The front of a glass lifter's housing needs a rain cover in two halves; yours is the upper one, 150 a year.

Datum: hub axis, x right, y up.
- The rim it closes has its outside corners at (±287, 0) and (±122, 286), with a foam gasket 8 mm wide on it.
- Four M5 screws: (±100, 271) and (±257.7, 20.8).
- A 200 mm hub disc turns through the middle. Its rubber lip runs on the cover's back, at about 106 mm radius.
- The lower half meets yours at y = 0. Between x = 108 and 272 on each side it carries a foam strip, 8 mm wide and 1.5 mm thick, which must be squeezed to 1 mm against your edge.

The cover must come off with the hub in place. Expect site knocks, and no repainting where the lip rubs.

A seal rubs on the back, which would wear through paint, so the cover is bare 304 stainless, 1.5 mm thick, laser-cut and folded.

It is half a hexagon, set 1 mm inside the rim so that no edge stands out. The half opening has a 102 mm radius: 2 mm clear of the disc, and 4 mm inside the lip's track.

The straight edge along the seam would be too thin to press on foam, and limp. So a lip 12 mm deep is folded inward on each side, from x = 108 to 272. It gives the foam a flat face and stiffens the edge. The lip stands 0.5 mm from the centre line, and with the same on the other half the foam is squeezed to 1 mm. Cuts 0.5 mm wide at its ends keep the bend from tearing the sheet.

Cuts 2 mm wide would let rain in. They would lie just beyond the foam's ends, and with the other half's make four open slots of 2 x 9 mm into the housing; the hub's rubber lip would also run over the edges of the inner two. At 0.5 mm, close beside the folded lips, the inner cuts lie at x = 107.5 to 108, clear of the rubber, and the foam keeps its whole face. All the cuts are filled flush with silicone sealant after folding. The lower half's designer is asked for the same cuts and filling. That leaves the seam open by 1 mm over less than 5 mm at each end of the foam; the housing drains through holes in its back plate.

The screw holes are 6.5 mm, to take up errors in the welded rim.

The model, in build123d:

```python
"""Upper cover."""

import math
from build123d import *

M5_CLEAR = 5.5
ARM_ANGLE, ARM_RISE = 30, 36
COS, SIN, TAN = (f(math.radians(ARM_ANGLE)) for f in (math.cos, math.sin, math.tan))
CORNER_X, TOP_V = 287, 286
WALL = 3
WALL_T = CORNER_X * COS - ARM_RISE * SIN
COVER_T, COVER_INSET, COVER_HOLE = 1.5, 1, 204
LIP_CUT = 0.5  # beside each end of a lip; filled flush with silicone sealant after folding
SEAM, LIP_H, LIP_BEND, LIP_X = 0.5, 12, 1.5, (108, 272)  # the lips stiffen the seam and squeeze its seal
TAB_HOLE = 12
TAB_TOP_X, TAB_SIDE_S = 100, 142
SIDE_SCREW = ((WALL_T - WALL - TAB_HOLE) * COS + TAB_SIDE_S * SIN, ARM_RISE + (WALL_T - WALL - TAB_HOLE) * SIN - TAB_SIDE_S * COS)
COVER_SCREWS = [(sx * x, v) for x, v in ((TAB_TOP_X, TOP_V - WALL - TAB_HOLE), SIDE_SCREW) for sx in (1, -1)]
holes = ()
windows = ()

corner, top, bend = CORNER_X - COVER_INSET / COS, TOP_V - COVER_INSET, COVER_T + LIP_BEND
with BuildPart() as p:
    with BuildSketch():
        Polygon((corner - SEAM * TAN, SEAM), (corner - top * TAN, top), (top * TAN - corner, top), (SEAM * TAN - corner, SEAM), align=None)
        fillet(vertices(), 3)
        Circle(COVER_HOLE / 2, mode=Mode.SUBTRACT)
        with GridLocations(sum(LIP_X), 0, 2, 1):
            Rectangle(LIP_X[1] - LIP_X[0], 2 * (SEAM + bend), mode=Mode.SUBTRACT)
        with Locations(*[(sx * (x + way * LIP_CUT / 2), 0) for sx in (1, -1) for x, way in zip(LIP_X, (-1, 1))]):
            Rectangle(LIP_CUT, 2 * (SEAM + bend + 1), mode=Mode.SUBTRACT)
    extrude(amount=COVER_T)
    for start in (LIP_X[0], -LIP_X[1]):
        with BuildSketch(Plane.YZ.offset(start)):
            with Locations((SEAM + bend, -LIP_BEND)):
                Circle(bend)
                Circle(LIP_BEND, mode=Mode.SUBTRACT)
                Rectangle(bend, bend, align=(Align.MAX, Align.MIN), mode=Mode.INTERSECT)
            with Locations((SEAM, -LIP_BEND)):
                Rectangle(COVER_T, LIP_H - bend, align=(Align.MIN, Align.MAX))
        extrude(amount=LIP_X[1] - LIP_X[0])
    for x, v, d in [*holes, *[(x, v, M5_CLEAR + 1) for x, v in COVER_SCREWS]]:
        with Locations((x, v)):
            Hole(d / 2)
    for x, v, size in windows:
        with Locations((x, v)):
            Box(*size, 3 * COVER_T, mode=Mode.SUBTRACT)

result = p.part
```
